This is the floor of the welded steel box around our battery. If a cell bursts, the box must hold 10 bar and let no flame out.

From the middle of the box, in mm (x right, y ahead):
- **Walls, 8 thick, welded on top:** inner faces at x ±212 and y −151. The front wall leans outward at 45° from an inner foot at y 111.
- **Rails underneath:** M10 threads at x ±246, y −130 and 80. The screws are driven from above, past a lid flange that reaches x ±237.
- **Pack, 34 kg:** M6 screws at x ±198, y −137 and 94, each reaching 6 mm into the floor.
- **Hull:** sides at x ±295. The bow's slope passes y 117 at the floor's underside.

It's damp in there. 100 a year.

Pressure sets the thickness. The floor spans 262 mm between the back wall and the front wall's foot. Taken as simply supported, it sees 0.52 × 1 MPa × 262² / 15² = 159 MPa at 15 mm, within what S235 bears. At 10 mm it would be about 360 MPa.

Four ears reach out to x ±258 for the feet. A 16 mm screw head at 246 then passes the lid's flange by 1 mm. Between the ears the plate narrows to ±224, a 4 mm step outside the walls for their weld. At the back it stops 4 mm short of the wall's outer face, for the same purpose. In front it ends at y 111, where the leaning wall forms a vee to weld through.

The M6 holes are blind and leave 3 mm of steel, so none opens the box. The plate is plasma-cut, drilled and tapped.

CAD program (CadQuery, mm):

```python
"""Battery box plate. The floor of a welded flameproof box, with an ear for each foot; floor, walls and lid are as thick as 10 bar from a burst cell asks."""

import cadquery as cq

PITCH = {6: 1}
BATTERY_FOOT_X = 246
RAILS = {"battery": (373, 583)}
BATTERY = (420, 255, 172)
BATTERY_SCREWS = (396, 231)
TERMINAL_ROOM = 45
BATTERY_WALL = 8
BATTERY_PLATE_T = 15
WELD_STEP = 4
BATTERY_ROOM, BATTERY_AT = (BATTERY[0] + 4, BATTERY[1] + 2 + TERMINAL_ROOM, BATTERY[2] + 4), (0, 1 - TERMINAL_ROOM / 2)
CHIN = 40
BOX_Y = {"battery": 503}


def tapped(size, depth):
    """Blind tapped hole, drilled three pitches deeper than the thread, that ends in the drill's point."""
    drill = round(size - PITCH[size] + 0.01, 1)
    bottom = depth + 3 * PITCH[size]
    return (
        cq.Workplane("XZ")
        .polyline([
            (0, 0),
            (size / 2, 0),
            (size / 2, -depth),
            (drill / 2, -depth),
            (drill / 2, -bottom),
            (0, -bottom - 0.3 * drill),
        ])
        .close()
        .revolve(360, (0, 0), (0, 1))
        .val()
    )


def box_feet(box):
    x, (rear, front) = BATTERY_FOOT_X, [y - BOX_Y[box] for y in RAILS[box]]
    return [(-x, rear), (x, rear), (x, front), (-x, front)]


x, y = BATTERY_ROOM[0] / 2 + BATTERY_WALL + WELD_STEP, BATTERY_ROOM[1] / 2 + BATTERY_WALL - WELD_STEP
tip, (rear, front) = BATTERY_FOOT_X + 12, [foot[1] + s * 20 for foot, s in zip(box_feet("battery")[1:], (1, -1))]
half = [(tip, -y), (tip, rear), (x, rear), (x, front), (tip, front), (tip, BATTERY_ROOM[1] / 2 - CHIN)]

plate = (
    cq.Workplane("XY")
    .polyline(half + [(-a, b) for a, b in reversed(half)])
    .close()
    .extrude(-BATTERY_PLATE_T)
    .edges("|Z")
    .fillet(8)
    .faces(">Z")
    .workplane(origin=(0, 0, 0))
    .pushPoints(box_feet("battery"))
    .hole(12)
)

screw_hole = tapped(6, 7.5)
screw_holes = (
    cq.Workplane("XY", origin=(*BATTERY_AT, 0))
    .rarray(*BATTERY_SCREWS, 2, 2)
    .eachpoint(lambda loc: screw_hole.moved(loc), useLocalCoordinates=True)
)

result = plate.cut(screw_holes)
```
